Keep hands out of a mower's generator drive. Origin: the crankshaft's axis at the face of a fixed plate that already shuts the engine's side. x runs along the shaft away from the engine, y toward the generator, z up.

- Crank pulley 132 mm in diameter, x = 2 to 22; behind it a clutch, 120 mm, to x = 104.
- Generator pulley 78 mm at y = 208, z = −54. The generator's 110 mm body starts at x = 30, runs on past the guard, and moves up to 15 mm outward to tension the belt.
- Fixing faces with M6 threads: y = −125 at x = 34 and 106, z = −124; y = 284 at x = 29, z = −141.
- A bearing lug stands at y = 278 to 293 from x = 99, its top at z = −113.
- Below, a channel with its top at z = −106 shuts the way from y = −125 to 125. From there to y = 284 the generator's shelf does, its top at z = −122, but only as far as x = 96.
- Another guard, 253 mm wide, begins at x = 124. A silencer hangs at z = 146 as far as x = 38, and the fuel tank at z = 78 as far as x = 15.

The 75 g belt runs at 24 m/s; a broken one must stay inside. The guard comes off for belt changes. 300 a year.

The shape is a hood over two pulleys of unequal height, open below and toward the fixed plate. I fold it from one 1.5 mm DC01 blank, laser-cut, 123 mm long over its end wall.

The near wall rises at y = −125 to a flat top at z = 74, which leaves 8 mm over the crank pulley. From y = 110 the roof slopes down to z = 14 at y = 284, following the belt to the smaller pulley, and the far wall drops from there.

The next guard covers the middle of the open end. Beside it an end wall folds down from the sloping roof and arches round the generator with a gap of 3 mm. The arch is drawn out by 15 mm, so the generator can still be moved to tension the belt.

The end wall has to lift off over the generator, so it can't close round it. Alone it would leave the generator 21 mm or more from the far wall, with its pulley only 98 mm inside; ISO 13857 asks for 850 mm behind a slot that wide. A broken belt could get out there too. Two separate plates on the end wall shut this gap, one from each side of the generator. I ask for them as a piece of their own, used twice and turned over: 1.5 mm DC01, reaching 80 mm to either side of y = 208 and from z = −105 to 26, cut out at a radius of 58 mm to stand 3 mm clear of the generator. The outer one laps the far wall.

The end wall has four 8.7 mm holes for M6 clinch nuts, at y = 199 and 232, z = 17, and at y = 172 and 259, z = 6. The plates' slots, with centres 9 to 24 and 36 to 51 mm from their meeting edge, let both follow the generator's 15 mm. Both come off sideways before the guard.

Below the plates the shelf has to close the end. I ask its designer to run it on to x = 123, just short of the next guard, and from y = 125 to 277, just short of the lug. A strip 11 mm high and 2 mm thick across its end passes 2 mm under the generator, and the end wall's leg beside the next guard reaches down to 2 mm above that strip. No gap at this end is then over 10 mm, for which 80 mm is enough. Until the plates and the longer shelf are fitted, this end does not keep hands out, and the drive must not run.

The far wall is cut back to 2 mm above the bearing lug. The cut starts at x = 54, and as far as the shelf's end it leaves a slot 11 mm high over the shelf, about 70 mm from the generator's pulley, which is too near for fingers. The cut cannot simply start at the lug: the fuel tank hangs 2.5 mm over the roof, so the guard has to be drawn out 40 mm along the shaft, over the lug, before it is lifted. So I ask the shelf's designer for a lip too, 15 mm high and 2 mm thick, at y = 276 from x = 50 to 120. It shuts the slot and clears the generator's foot by 2 mm at its outermost; the generator is lifted over it when it is fitted. This too must be there before the drive runs. Once the next guard and the two plates are off, three screws in 6.6 mm holes release this one. Whether 1.5 mm holds a broken belt has to be tested.

CAD program (build123d, mm):

```python
"""Belt guard. The brief's origin lies at x = 366, y = 0, z = 354 here; the axes point the same way."""

import math
from functools import cache
from build123d import *

SIDES = (-1, 1)
CLEAR = {3: 3.4, 4: 4.5, 5: 5.5, 6: 6.6, 8: 9, 10: 11, 12: 13.5}  # clearance holes
EDGE_BREAK = 0.3  # on the cut edges of sheet that a hand meets
SPINE_W = 250
SPINE_Z = 248
LIFT_Z = 206
LUG_R = 35
ENGINE_X = 365
PULLEY_X = ENGINE_X + 3
GENERATOR_AT = (208, 300)
GENERATOR_D = 110
GENERATOR_SLIDE = (-29, 15)
SHELF_Y = 284
COVER_T = 1.5
SIDE_SCREW_Z = 230
GUARD_SPAN, GUARD_TOP, GUARD_SCREWS = (PULLEY_X - 2, 486), 428, ((400, -SPINE_W / 2, SIDE_SCREW_Z), (472, -SPINE_W / 2, SIDE_SCREW_Z), (395, SHELF_Y, 213))
GUARD_SLOPE = ((110, GUARD_TOP), (SHELF_Y, 368))
CLINCH_HOLE = 8.7  # for M6 clinch nuts
END_PLATE_SCREWS = ((172, 360), (199, 371), (232, 371), (259, 360))  # on the end wall, for the two plates that close round the generator


def turned(centre, radius, degrees):
    """The point at that radius and angle from a centre."""
    return (centre[0] + radius * math.cos(math.radians(degrees)), centre[1] + radius * math.sin(math.radians(degrees)))


def corner_arcs(corners, closed):
    """Lines through corners (point, radius), with an arc at each that has a radius."""
    ends = []
    for k, (here, radius) in enumerate(corners):
        if not radius:
            ends.append((here, None, here))
            continue
        back, on = (corners[k - 1][0] - here).normalized(), (corners[(k + 1) % len(corners)][0] - here).normalized()
        half = math.radians(back.get_angle(on)) / 2
        middle = here + (back + on).normalized() * (radius / math.sin(half) - radius)
        ends.append((here + back * (radius / math.tan(half)), middle, here + on * (radius / math.tan(half))))
    edges = []
    for k, (start, middle, end) in enumerate(ends):
        if middle is not None:
            edges.append(Edge.make_three_point_arc(start, middle, end))
        following = ends[(k + 1) % len(ends)][0]
        if (closed or k < len(ends) - 1) and (following - end).length > 1e-6:
            edges.append(Edge.make_line(end, following))
    return Wire(edges)


def outline(*corners):
    """A face through corners (x, y) or (x, y, radius)."""
    if sum(a[0] * b[1] - a[1] * b[0] for a, b in zip(corners, corners[1:] + corners[:1])) < 0:
        corners = corners[::-1]
    return Face(corner_arcs([(Vector(c[0], c[1]), c[2] if len(c) > 2 else 0) for c in corners], True))


def folded(t, *points):
    """The section of a sheet folded along these points, its metal to their left; inside radius t."""
    ways = [(Vector(b) - Vector(a)).normalized() for a, b in zip(points, points[1:])]
    near, far = [], []
    for k, point in enumerate(points):
        before, after = ways[max(k - 1, 0)], ways[min(k, len(ways) - 1)]
        shift = Vector(0, 0, 1).cross(before + after) * (t / (1 + before.dot(after)))
        radii = (0, 0) if k in (0, len(ways)) else (2 * t, t) if before.cross(after).Z > 0 else (t, 2 * t)
        near.append((*point, radii[0]))
        far.append((point[0] + shift.X, point[1] + shift.Y, radii[1]))
    return outline(*near, *far[::-1])


def bend(plane, a, b, t, angle):
    """The bend along edge a-b of a sheet that lies on plane, left of that edge; a positive angle folds up.
    Gives the bend, and the plane of its flange: origin at b, x toward a, y away from the bend."""
    start, end = plane.from_local_coords(a), plane.from_local_coords(b)
    edge = Plane(end, x_dir=start - end, z_dir=plane.z_dir)
    axis = Axis(end + plane.z_dir * (2 * t if angle > 0 else -t), edge.x_dir * math.copysign(1, angle))
    section = Face(Wire.make_polygon([start, end, end + plane.z_dir * t, start + plane.z_dir * t]))
    swung = edge.location * Pos(0, 0, 2 * t if angle > 0 else -t) * Rot(angle, 0, 0) * Pos(0, 0, -2 * t if angle > 0 else t)
    return Solid.revolve(section, abs(angle), axis), Plane(swung)


def loop(wheels, grow=0):
    """The face inside a belt round wheels (x, y, radius), which are listed anticlockwise."""
    def normal(a, b):
        return math.degrees(math.atan2(b[1] - a[1], b[0] - a[0]) - math.acos((a[2] - b[2]) / math.dist(a[:2], b[:2])))

    edges = []
    for before, wheel, after in zip(wheels[-1:] + wheels[:-1], wheels, wheels[1:] + wheels[:1]):
        on, off = normal(before, wheel), normal(wheel, after)
        edges.append(Edge.make_three_point_arc(*(turned(wheel, wheel[2] + grow, a) for a in (on, on + (off - on) % 360 / 2, off))))
        edges.append(Edge.make_line(turned(wheel, wheel[2] + grow, off), turned(after, after[2] + grow, off)))
    return Face(Wire(edges))


CUT_AWAY = Mode.SUBTRACT


def cut_edges(sheet):
    """The edges round both sides of a flat or folded sheet and round its windows, each with the two faces that meet there.
    Round holes and the corners of narrow slots are left out."""
    faces, skins = list(sheet.faces().sort_by(SortBy.AREA)), []
    edges = {face: face.edges() for face in faces}
    for _ in SIDES:
        skin = [faces.pop()]
        for face in skin:
            for other in [f for f in faces if any(f.normal_at(e @ 0.5).dot(face.normal_at(e @ 0.5)) > 0.999 for e in edges[f] if e in edges[face])]:
                faces.remove(other)
                skin.append(other)
        skins += skin
    return [
        (edge, side, cut) for cut in faces for side in skins for edge in edges[cut]
        if edge in edges[side] and (edge.geom_type == GeomType.LINE or (edge.radius > EDGE_BREAK and not edge.is_closed))]


def edge_break(edge, side, cut):
    """The wedge that comes off a straight or round edge."""
    start = edge @ 0
    a, b = (face.normal_at(start) * EDGE_BREAK for face in (side, cut))
    section = Face(Wire.make_polygon([start + a + b, start + a - b * 2, start + b - a * 2]))
    if edge.geom_type == GeomType.LINE:
        return Solid.extrude(section, edge @ 1 - start)
    return Solid.revolve(section, math.degrees(edge.length / edge.radius), Axis(edge.arc_center, (start - edge.arc_center).cross(edge % 0)))


def deburred(sheet):
    """A laser-cut piece with its edges broken."""
    with BuildPart() as piece:
        add(sheet)
        add([edge_break(*found) for found in cut_edges(sheet)], mode=CUT_AWAY)
    return piece.part


def belt_guard_blank():
    """Butts against the fixed plate; its end wall arches over the generator."""
    near, (start, end), (knee, edge), t = -SPINE_W / 2, GUARD_SPAN, GUARD_SLOPE, COVER_T
    slope = Plane((end, *knee), x_dir=(1, 0, 0), z_dir=(0, knee[1] - edge[1], edge[0] - knee[0]))
    corner, wall = bend(slope, (0, 24), (0, 170), t, -90)
    outer, inner = (wall.from_local_coords((x, 0)) for x in (0, 170 - 24))
    (y, z), r = GENERATOR_AT, GENERATOR_D / 2 + 3
    with BuildPart() as guard:
        extrude(Plane.YZ.offset(start) * folded(t, (near, SIDE_SCREW_Z - 9), (near, GUARD_TOP), knee, edge, (SHELF_Y, GUARD_SCREWS[2][2] - 12)), amount=end - start, dir=(1, 0, 0))
        add(corner)
        with BuildSketch(Plane.YZ.offset(end + t)):
            add(outline((inner.Y, inner.Z), (outer.Y, outer.Z), (outer.Y, z + 28), (y - r, z + 28), (y - r, SPINE_Z - 3, 3), (inner.Y, SPINE_Z - 3, 3)))  # its leg ends 2 above the strip on the shelf's end
            add(loop([(y, z, r), (y + GENERATOR_SLIDE[1], z, r)]), mode=CUT_AWAY)
            with Locations(*END_PLATE_SCREWS):
                Circle(CLINCH_HOLE / 2, mode=CUT_AWAY)
        extrude(amount=t)
        with BuildSketch(Plane.XZ.offset(-SHELF_Y)):
            add(outline((420, 180), (600, 180), (600, LIFT_Z + LUG_R + 2), (420, LIFT_Z + LUG_R + 2, 8)))  # clears the shaft lug, also when the guard is drawn out 40
        extrude(amount=5, both=True, mode=CUT_AWAY)
        with Locations(*[Plane(p, z_dir=(0, p[1], 0)).location for p in GUARD_SCREWS]):
            Cylinder(CLEAR[6] / 2, 10, mode=CUT_AWAY)
    return guard.part


@cache
def make_belt_guard():
    return deburred(belt_guard_blank())


result = make_belt_guard()
```
